- Guides a 1.8 mm braided UHMWPE rope out of a belt-mounted winch, down to the wearer's thigh. It is the last thing the rope touches.
- Seat: a pocket in the nylon housing's mouth, 42.3 × 13.3 with round ends and 6.5 deep. Behind it is a ledge with a 39 × 10 opening. The pocket's length lies across the wearer's body.
- The drum's axis is about 32 above the ledge; the rope moves up to 30 along the drum as it winds.
- The thigh swings from 25° back to 80° forward, square to the pocket's length.
- Pull: 80 N at each step, 152 N at most.
- A 12 mm polyurethane ball on the rope must stop against the outside.
- Open to sweat and rain.
- 40 a year.

The rope bends here at every step, so the edge radius matters most. I give the outer edge of the slot 4 mm, because the thigh's swing bends the rope there, and the inner edge 2 mm. Together they use 6 of the 6.5 mm thickness.

The slot is 33 by 4 mm. Its length lets the rope follow the drum's winding instead of being held at one point. As it lies square to the swing, the leg pulls the rope against a long side and doesn't drag it along the drum. The 12 mm ball is three times the slot's width, so it can't pass.

Rope would saw into nylon, so the piece is aluminium, milled from flat bar and polished at both edges. It is 42 by 13 mm, and drops into the pocket with 0.3 mm of play. Rope and ball both press it onto the ledge, so the bond only keeps it from falling out.

CAD program (CadQuery, mm):

```python
"""Rope eyelet. The last thing that the rope touches, and the stop ball's seat. Its slot lies square to the leg's swing, so that the swing doesn't draw the rope along the drum."""

import cadquery as cq

EYELET_L = 42
EYELET_W = 13
EYELET_T = 6.5
EYELET_SLOT = (33, 4)
EYELET_R = (4, 2)

eyelet = (
    cq.Workplane("XY")
    .slot2D(EYELET_L, EYELET_W)
    .slot2D(*EYELET_SLOT)
    .extrude(EYELET_T)
)
for end, radius in zip(("<Z", ">Z"), EYELET_R):
    rim = eyelet.faces(end).val().innerWires()[0].Edges()
    eyelet = eyelet.newObject(rim).fillet(radius)

result = eyelet
```
